Requirements for the lower, squeezed handle of one-hand locking clamp pliers. Datum: its pivot on the jaw; x toward the tail, y toward the upper handle.

- Jaw: 6 mm plate on a 6.5 mm rivet at (0, 0). At wide settings the jaw's back swings up into the handle from below, ahead of the link's rivet.
- Toggle link: 6 mm plate on a 6.5 mm rivet at (27.5, 11.6). Opening must end when the link's nose, 11 mm from that rivet, meets the handle straight below it.
- Both rivets have a 5.5 mm tail to be spun over; both joints carry 7.6 kN and must stay free.
- Release lever: 9.6 mm wide, on a 3 mm rivet at (84, 10.3). It lies in the handle, and its nose, at x = 63 to 70, is pressed down onto the handle when locked. Its tail widens to 12 mm and must be reachable by a finger.
- Hand: 300 N, centred near x = 100, palm 90 mm wide.
- Light, comfortable, rustproof. Quantity: 100,000 a year.

Link and lever both have to lie inside the grip, which calls for a channel open toward the upper handle. It is pressed from 2 mm 16MnCr5, pierced, case-hardened and plated. The walls rise straight from a round floor, so the punch can withdraw.

In front the walls form a fork with a 6.4 mm gap, 0.2 mm a side round jaw and link. The wall round a rivet's tail bears 3.8 kN / (5.5 × 2 mm) = 345 MPa. One wall is pierced for the rivet's shoulder and the other for its tail, so spinning the tail cannot close the fork.

Behind, the channel widens to 14 mm outside. That leaves 10 mm for the lever and a broader face for the palm. The handle ends at x = 145, where a palm centred on 100 ends. The walls drop toward the tail, which clears the lever's 12 mm end and exposes it to a finger.

The floor is slotted from the front to x = 27.5. The jaw's back passes through the slot, and the slot's end is the link's opening stop.

The model, in FreeCAD:

```python
"""Moving handle."""

import math
import FreeCAD as App
import Part
from FreeCAD import Vector

JAW_T = 6
HANDLE_T = 2
SIDE_PLAY = 0.2
HOLE_PLAY = 0.2
PIVOT_D, TAIL_D, PIN_D = 6.5, 5.5, 3  # shoulder rivets, which carry up to 7.6 kN, and the lever's DIN 660 rivet
PIVOT_HOLE, TAIL_HOLE, PIN_HOLE = PIVOT_D + HOLE_PLAY, TAIL_D + HOLE_PLAY / 2, PIN_D + HOLE_PLAY
HANDLE_L = 145
LINK_PIVOT = (27.5, 11.6)
LEVER_PIVOT = (84, 10.3)
FORK, GRIP = JAW_T / 2 + SIDE_PLAY + HANDLE_T, 7
FLOOR_FROM = LINK_PIVOT[0]  # ahead of the link's rivet the floor is slotted, to let the jaw's back in at wide settings
HANDLE_ROWS = [(-10, -25, 32, FORK), (11, -7.8, 32, FORK), (22, -2.6, 32, FORK), (35, 1.2, 32, FORK), (60, 4, 32, GRIP),
               (72, 3.8, 32, GRIP), (100, -1.2, 32, GRIP), (124, -4.6, 32, GRIP), (148, -6.4, 32, GRIP)]
HANDLE_SIDE = [(-9.7, 3.7, 7), (-3.5, -10.1, 7), (7.9, -3.7, 0.5), (11.1, -9, 0), (FLOOR_FROM - 0.5, 0.1, 0), (36, 1, 0), (HANDLE_L, -9, 0),
               (HANDLE_L, -2.6, 2), (120, 1.4, 90), (86, 14, 50), (74, 15, 60), (54, 19.2, 90), (29, 19.3, 28)]


def outline(corners):
    """A closed polygon through the corners (x, y, radius), each rounded to its own radius."""
    points = [Vector(x, y, 0) for x, y, _ in corners]
    edges = []
    for k, (_, _, radius) in enumerate(corners):
        corner = points[k]
        back = (points[k - 1] - corner).normalize()
        ahead = (points[(k + 1) % len(points)] - corner).normalize()
        half = back.getAngle(ahead) / 2
        reach = radius / math.tan(half)
        start, end = corner + back * reach, corner + ahead * reach
        if k:
            edges.append(Part.LineSegment(last, start).toShape())
        else:
            first = start
        if radius:
            middle = corner + (back + ahead).normalize() * (radius / math.sin(half) - radius)
            edges.append(Part.Arc(start, middle, end).toShape())
        last = end
    edges.append(Part.LineSegment(last, first).toShape())
    return Part.Face(Part.Wire(edges))


def blend(rows, x):
    """Bottom, top and half width at x, on curves that pass through the rows and never overshoot them."""
    rates = [[(v - u) / (b[0] - a[0]) for u, v in zip(a, b)] for a, b in zip(rows, rows[1:])]
    slopes = [rates[0], *([2 * p * q / (p + q) if p * q > 0 else 0 for p, q in zip(a, b)] for a, b in zip(rates, rates[1:])), rates[-1]]
    k = sum(r[0] <= x for r in rows[1:-1])
    h = rows[k + 1][0] - rows[k][0]
    t = (x - rows[k][0]) / h
    return [a + (b - a) * t * t * (3 - 2 * t) + h * t * (1 - t) * (p * (1 - t) - q * t) for a, b, p, q in zip(rows[k], rows[k + 1], slopes[k], slopes[k + 1])][1:]


def hull(rows, wall=0, sections=64):
    """A body along x, round above and below; with a wall, the room inside it."""
    wires = []
    for k in range(sections):
        x = rows[0][0] + (rows[-1][0] - rows[0][0]) * k / (sections - 1)
        walls = [wall * math.hypot(1, min(abs(b - a), 0.4)) for a, b in zip(blend(rows, x - 0.5), blend(rows, x + 0.5))]
        bottom, top, half = (v + way * w for v, w, way in zip(blend(rows, x), walls, (1, -1, -1)))
        middle = (bottom + top) / 2
        reach = max(top - bottom, 2 * half + 0.1) / 2
        low, high = middle - reach + half, middle + reach - half
        p1, p2 = Vector(x, low, half), Vector(x, high, half)
        p3, p4 = Vector(x, high, -half), Vector(x, low, -half)
        wires.append(Part.Wire([
            Part.LineSegment(p1, p2).toShape(),
            Part.Arc(p2, Vector(x, middle + reach, 0), p3).toShape(),
            Part.LineSegment(p3, p4).toShape(),
            Part.Arc(p4, Vector(x, middle - reach, 0), p1).toShape(),
        ]))
    return Part.makeLoft(wires, True, False, False, 8)


def channel(rows, side, wall):
    """A pressed channel: a hollow hull, trimmed to its side view."""
    trim = outline(side).translated(Vector(0, 0, -20)).extrude(Vector(0, 0, 40))
    return hull(rows).common(trim).cut(hull(rows, wall))


def rivet_holes(*places):
    """In a fork: the rivet's shank passes the near wall, and its shoulder bears on the far one."""
    holes = []
    for x, y in places:
        shank = Part.makeCylinder(TAIL_HOLE / 2, 40, Vector(x, y, -20))
        shoulder = Part.makeCylinder(PIVOT_HOLE / 2, 20, Vector(x, y, 0))
        holes.append(shank.fuse(shoulder))
    return holes


def slot(end, length, width):
    """Across the middle of a channel, forward from the point end."""
    return Part.makeBox(length, 20, width, Vector(end[0] - length, end[1] - 10, -width / 2))


result = channel(HANDLE_ROWS, HANDLE_SIDE, HANDLE_T)
result = result.cut(slot((FLOOR_FROM, 0), 40, JAW_T + 1.5 * SIDE_PLAY))
for hole in rivet_holes((0, 0), LINK_PIVOT):
    result = result.cut(hole)
result = result.cut(Part.makeCylinder(PIN_HOLE / 2, 40, Vector(*LEVER_PIVOT, -20)))
result = result.removeSplitter()
Part.show(result)
```
